A slowly turning shaft leaves a dry gripper at 500 m depth. Its rubber shaft seal, 25 × 32 × 6 mm, needs firm support against the sea.
- Datum: the fore face of the bearing's outer ring, 32 mm outside, which is fixed.
- Seal, bearing and this part share one bore of 31.99 mm. It ends 11 mm ahead of the datum, and its last 0.5 mm is a chamfer.
- The seal runs on a hard-chromed land of 25 mm that reaches full size 3.9 mm ahead of the datum.
- Pressure 5.03 MPa from ahead; the shaft turns at 10 rpm.
- The rubber must not creep into the gap, and the chrome must not be scored.
- 12 a year.

Two limits settle the thickness. The seal must start beyond 3.9 mm to run wholly on the full land, and its 6 mm must end by the bore's chamfer at 10.5 mm. At 4.5 mm thick the ring just meets both.

The sea pushes the seal back with 5.03 × π/4 × (32² − 25²) = 1.6 kN. The ring passes this to the bearing's fixed ring over the area outside its 27 mm relief, 228 mm², so at 7 MPa.

Its hole is 25.2 mm, which leaves the rubber a gap of only 0.1 mm a side. With so little room the shaft may touch, so I use phosphor bronze, which is far softer than the chrome. The outside, 31.93 mm, slides into the bore. It is turned from bar, parted off and faced.

The part in CadQuery (millimetres):

```python
"""Seal backing."""

import cadquery as cq

BACKING_T, BACKING_BORE, BACKING_RELIEF = 4.5, 25.2, (27, 0.4)  # holds the wrist seal against the sea
NOSE_SEAT_R = 31.99 / 2  # 71804 seats, 32 M7

result = (
    cq.Workplane("XY")
    .circle(NOSE_SEAT_R - 0.03)
    .circle(BACKING_BORE / 2)
    .extrude(BACKING_T)
    .cut(cq.Workplane("XY").circle(BACKING_RELIEF[0] / 2).extrude(BACKING_RELIEF[1]))
)
```
